The bracket carries a robotic thumb and swings it beside the palm. Heights are from its underside, distances outward from the swing axis.
- Swing axis: 4 mm shaft, which must be held fast yet slide out for service. A worm wheel lies underneath, joined by two 2 mm pins at ±4 across, 3 out. A bush flange is 7.05 mm above the underside, near the shaft.
- Thumb root: 3 mm pin, 16.5 out, 7 high. The thumb's side plates turn on it, 14.0 mm apart.
- Second 3 mm pin, fixed, 7.8 out, 9.3 high. Thumb links, 8.15 mm wide together, pull on it between the bracket's sides.
- Stops: the case has a flat face 6.0 mm from the swing axis. The thumb stands 9° from it at one end and 89° at the other. The bracket must stop it at both.
- Load: 590 N up on the second pin, nearly as much down on the root pin.
- Quantity: 1,000 a year.

The links need room between the two pins, so the bracket is a hub that runs out into a fork. At 13.7 mm wide it fits between the thumb's plates with 0.15 mm at each side. The gap of 8.3 mm leaves cheeks 2.7 mm thick.

The pins' forces act about 7.4 mm apart with the thumb shut, a couple of 4.4 N m. At the fork's root the cheeks are about 6.7 mm high, with a section modulus of 40 mm³ together. That gives 110 MPa, so I mill the bracket from 7075-T6. The floor between the cheeks adds some reserve.

The gap's two upright corners at the fork's root, 5 mm out and from 3 to 7 mm high, have a radius of 1.5 mm, because no end mill can cut them sharp. The links, centred in the gap, clear it by 0.05 mm.

The hub is 7 mm high, which leaves 0.05 mm under the bush flange. The shaft slides into a 4.02 mm bore, and an M2.5 set screw from the side holds it. The second pin and the wheel's pins are pressed in.

Two flats on the hub, each 6 mm from the swing axis and 80° of swing apart, land on the case and end the travel metal on metal.

The part in CadQuery (millimetres):

```python
"""Swing bracket. Turns with the worm wheel and carries the thumb's root. The swing axis is z, +y points outward, and the underside lies at z = 40"""

import math
import cadquery as cq

BOND = 0.02
PIVOT_D, PIN_D, PIN_LEAD_IN = 3, 2, 0.2
PIN_TIGHT = PIN_D
JOINT_EAR = 3.4
CUTTER_R = 1.5
SPREAD = 9
SWING = 80
WHEEL_T = 5
WORM_Z = 37.5
STOP_FACE, STOP_FLAT, SET_SCREW_Z = 6, (1.5, 4.5), 44  # the bracket's two flats meet the case so far from the swing axis
ARM_R = 4.5
SHAFT_D = 4
HUB_H = 7
WHEEL_PINS = [(-4, 3), (4, 3)]
ROOT_OUT = 16.5
ROOT_Z = 47
THUMB_LEAN = 35
BRACKET_W, BRACKET_GAP, BRACKET_FLOOR, FORK_ROOT, FLOOR_END, BRACKET_SOLE = 13.7, 8.3, 3, 5, 11, 4
ANCHOR_R = 9
ANCHOR_ANGLE = 200
ANCHOR_D = 3
ANCHOR_BOSS = 3


def polar(r, angle, about=(0, 0)):
    return about[0] + r * math.cos(math.radians(angle)), about[1] + r * math.sin(math.radians(angle))


BRACKET_ANCHOR = polar(ANCHOR_R, ANCHOR_ANGLE - THUMB_LEAN, (ROOT_OUT, ROOT_Z))
HUB_Z = WORM_Z + WHEEL_T / 2
FAR = 200


def belt(plane, *discs):
    """The outline drawn tight round discs (centre, radius), taken anticlockwise."""
    runs = []
    for (a, ra), (b, rb) in zip(discs, discs[1:] + discs[:1]):
        side = math.degrees(math.atan2(b[1] - a[1], b[0] - a[0]) - math.acos((ra - rb) / math.dist(a, b)))
        runs.append((side, polar(ra, side, a), polar(rb, side, b)))
    outline = cq.Workplane(plane).moveTo(*runs[-1][2])
    for (centre, r), (before, _, _), (after, end, onward) in zip(discs, runs[-1:] + runs, runs):
        if r:
            outline = outline.threePointArc(polar(r, before + (after - before) % 360 / 2, centre), end)
        outline = outline.lineTo(*onward)
    return outline.close()


def on_stop(swing, along):
    """A point of the bracket that lies on the case's front at this swing."""
    return polar(along, 90 - SPREAD - swing, polar(STOP_FACE, -SPREAD - swing))


half, (near, far) = BRACKET_W / 2, STOP_FLAT
side_view = belt("YZ", ((-half, HUB_Z), 0), ((BRACKET_SOLE, HUB_Z), 0), ((ROOT_OUT, ROOT_Z), JOINT_EAR), (BRACKET_ANCHOR, ANCHOR_BOSS),
                 ((FORK_ROOT, HUB_Z + HUB_H), 0), ((-half, HUB_Z + HUB_H), 0))
top_view = belt("XY", (on_stop(SWING, -far), 0), (on_stop(SWING, -near), 0), ((0, 0), ARM_R), (on_stop(0, near), 0), (on_stop(0, FAR), 0),
                ((-half, FAR), 0), ((-half, -3), 0))
bracket = side_view.extrude(half, both=True).intersect(top_view.extrude(FAR))

gap = cq.Workplane("XY").box(BRACKET_GAP, FAR, FAR, centered=(True, False, False))
bracket = bracket.cut(gap.translate((0, 0, HUB_Z + HUB_H)))
rounded_gap = gap.edges("|Z").fillet(CUTTER_R)
for y, z in ((FORK_ROOT, HUB_Z + BRACKET_FLOOR), (FLOOR_END, 0)):  # round corners for the end mill; the fork's floor ends while it is still 1 thick
    bracket = bracket.cut(rounded_gap.translate((0, y, z)))

# the anchor's dowel is pressed in from +x
bracket = (
    bracket.copyWorkplane(cq.Workplane("YZ", origin=(half, 0, 0)))
    .pushPoints([(ROOT_OUT, ROOT_Z)])
    .hole(PIVOT_D)
    .pushPoints([BRACKET_ANCHOR])
    .cskHole(ANCHOR_D, ANCHOR_D + 2 * PIN_LEAD_IN, 90)
)
bracket = (
    bracket.copyWorkplane(cq.Workplane("XY", origin=(0, 0, HUB_Z + HUB_H)))
    .pushPoints([(0, 0)])
    .hole(SHAFT_D + BOND)
    .pushPoints(WHEEL_PINS)
    .hole(PIN_TIGHT, HUB_H)
)
# the shaft slides in by hand, and a set screw holds it
bracket = (
    bracket.copyWorkplane(cq.Workplane("ZY", origin=(-half, 0, SET_SCREW_Z)))
    .pushPoints([(0, 0)])
    .hole(2.5, half)
)

result = bracket
```
